A small gear case holding 5.5 litres of oil needs a closure for its filling hole that also lets air in and out as the case warms and cools. The hole is an M24 × 1.5 thread, 15 mm deep, in the top of a flat 54 mm iron boss, well above the oil; the closure carries no load, is opened by hand tools at oil changes, stands in a damp room, and is wanted 20 times a year.

With no load to carry and damp air round it, the plug can be aluminium 6061-T6, which turns quickly and needs no paint.

The 48 mm head seats on the 54 mm boss and is 8 mm high, with a coned top. Below it are 15 mm of tail with the M24 × 1.5 thread, relieved under the head so that the head seats fully.

A 10 mm hexagon socket is broached into the top. Its pilot hole runs on 2 mm below the seat, where 5.7 mm of metal remains round it. A 2 mm hole up through the tail opens into that pilot, so the socket doubles as the breather's outlet and no separate breather is bought. The price is that the socket faces upward and can hold water, so the case must not be hosed down.

CAD program (build123d, mm):

```python
"""Filler plug."""

import math
from build123d import *

CUT = Mode.SUBTRACT


def sin(angle):
    return math.sin(math.radians(angle))


def cos(angle):
    return math.cos(math.radians(angle))


def on_circle(d, count, start=0, centre=(0, 0)):
    return [(centre[0] + d / 2 * cos(start + 360 * k / count), centre[1] + d / 2 * sin(start + 360 * k / count)) for k in range(count)]


PLUG_TAIL = 15
PIPE_PITCH = 1.5
FILLER_SEAT = 50
FILLER_HEAD = 8
FILLER_KEY = 10
BREATHER_D = 2
CENTRE = [(0, 0)]


def turned(profile, at=Plane.XY, mode=Mode.ADD):
    """Revolves corners (radius, z) or (radius, z, fillet) about the plane's z."""
    with BuildSketch(Plane(at.origin, x_dir=at.x_dir, z_dir=-at.y_dir)) as half:
        add(outline(profile))
    revolve(half.sketch, Axis(at.origin, at.z_dir), mode=mode)


def outline(points):
    """A face with corners (x, y) or (x, y, fillet)."""
    with BuildSketch() as face:
        flat = [p[:2] for p in points]
        turning = sum(a[0] * b[1] - a[1] * b[0] for a, b in zip(flat, flat[1:] + flat[:1]))
        Polygon(*(flat if turning > 0 else flat[::-1]), align=None)
        for point in points:
            if len(point) == 3:
                fillet(face.vertices().sort_by_distance((*point[:2], 0))[0], point[2])
    return face.sketch


def plate(points, z0, z1, at=Plane.XY, mode=Mode.ADD):
    extrude(at.offset(z0) * outline(points), z1 - z0, dir=at.z_dir, mode=mode)


def boss(d, z0, z1, places=CENTRE, at=Plane.XY, mode=Mode.ADD):
    with BuildSketch(at.offset(z0)) as rounds:
        with Locations(*places):
            Circle(d / 2)
    extrude(rounds.sketch, z1 - z0, dir=at.z_dir, mode=mode)


def bore(d, z0, z1, places=CENTRE, at=Plane.XY):
    boss(d, z0, z1, places, at, CUT)


def hexagon(across, z0, z1, mode=Mode.ADD):
    plate(on_circle(across / cos(30), 6), z0, z1, mode=mode)


def key_socket(across, face):
    """A broached hexagon, with its pilot hole and room for the chips."""
    hexagon(across, face - 0.75 * across, face, CUT)
    bore(across + 0.2, face - across, face)


def plug_tail(m, length):
    """The corners of a fine thread with its chamfer and relief, up to the shoulder at z = 0."""
    root, relief = m / 2 - 0.8 * PIPE_PITCH, -2 * PIPE_PITCH
    return [(0, -length), (root, -length), (m / 2, m / 2 - root - length), (m / 2, relief), (root, relief), (root, 0)]


with BuildPart() as plug:
    turned([*plug_tail(24, PLUG_TAIL), (FILLER_SEAT / 2 - 1, 0), (FILLER_SEAT / 2 - 1, FILLER_HEAD / 2), (FILLER_SEAT / 4, FILLER_HEAD), (0, FILLER_HEAD)])
    key_socket(FILLER_KEY, FILLER_HEAD)
    bore(BREATHER_D, -PLUG_TAIL, 0)

result = plug.part
```
